The track tensioner of a crawler undercarriage pushes rearward against this wall inside the side frame, with up to 64 kN when a stone has driven the idler back. The tensioner's cylinder ends in a flat face of 76 mm diameter, centred between the walls at 285 mm above the ground. From that face a tapered stub, 30 mm in diameter and 32 mm long, points to the rear; it has two upright flats 24 mm apart, must not turn, and must draw out forwards for service. The frame's walls are 184 mm apart inside, its top has its underside at height 354 with 10 mm fold radii, and a roller's flange reaches 201 mm below. Mud gets in. The yearly number is 600.

Thrust from the tensioner sets the thickness. As a beam held only at the walls, the plate bends with 64 kN × (2 × 184 − 76) / 8 = 2.3 kN m. Beside the hole 118 mm of height remains, and at 20 mm thickness that gives 297 MPa, below the yield of S355. At 15 mm it would be 528 MPa. The weld along the top lowers the real figure.

The hole repeats the stub's flatted shape, 31 mm high and 25 mm between the flats. With 0.5 mm of play a side, the stub finds its way in and slides out again, yet the cylinder cannot turn.

The lower edge at height 205 clears the roller by 4 mm. Corners cut off by 14 mm clear the folds. Laser cutting makes outline and hole in one go.

The part in FreeCAD (millimetres):

```python
"""Bulkhead."""

import FreeCAD as App
import Part
from FreeCAD import Vector

IDLER_Z = 285
FRAME_HALF = 100
FRAME_TOP = 362
WALL = 8
INSIDE, CEILING = FRAME_HALF - WALL, FRAME_TOP - WALL
RIB_BOTTOM, RIB_CORNER, BULKHEAD_T = 205, 14, 20
STUB_D = 30
LOCATOR_FLAT = 12
LOCATOR_PLAY = 1


def rib_outline():
    """Fills the frame's section above the rollers; Y is the height over the floor."""
    right = [(INSIDE, RIB_BOTTOM), (INSIDE, CEILING - RIB_CORNER), (INSIDE - RIB_CORNER, CEILING)]
    points = right + [(-x, y) for x, y in reversed(right)]
    return Part.Face(Part.makePolygon([Vector(x, y, 0) for x, y in points + points[:1]]))


plate = rib_outline().extrude(Vector(0, 0, BULKHEAD_T))

width = 2 * LOCATOR_FLAT + LOCATOR_PLAY
hole = Part.makeCylinder((STUB_D + LOCATOR_PLAY) / 2, BULKHEAD_T, Vector(0, IDLER_Z, 0))
hole = hole.common(Part.makeBox(width, 2 * STUB_D, BULKHEAD_T, Vector(-width / 2, IDLER_Z - STUB_D, 0)))

result = plate.cut(hole).removeSplitter()
Part.show(result)
```
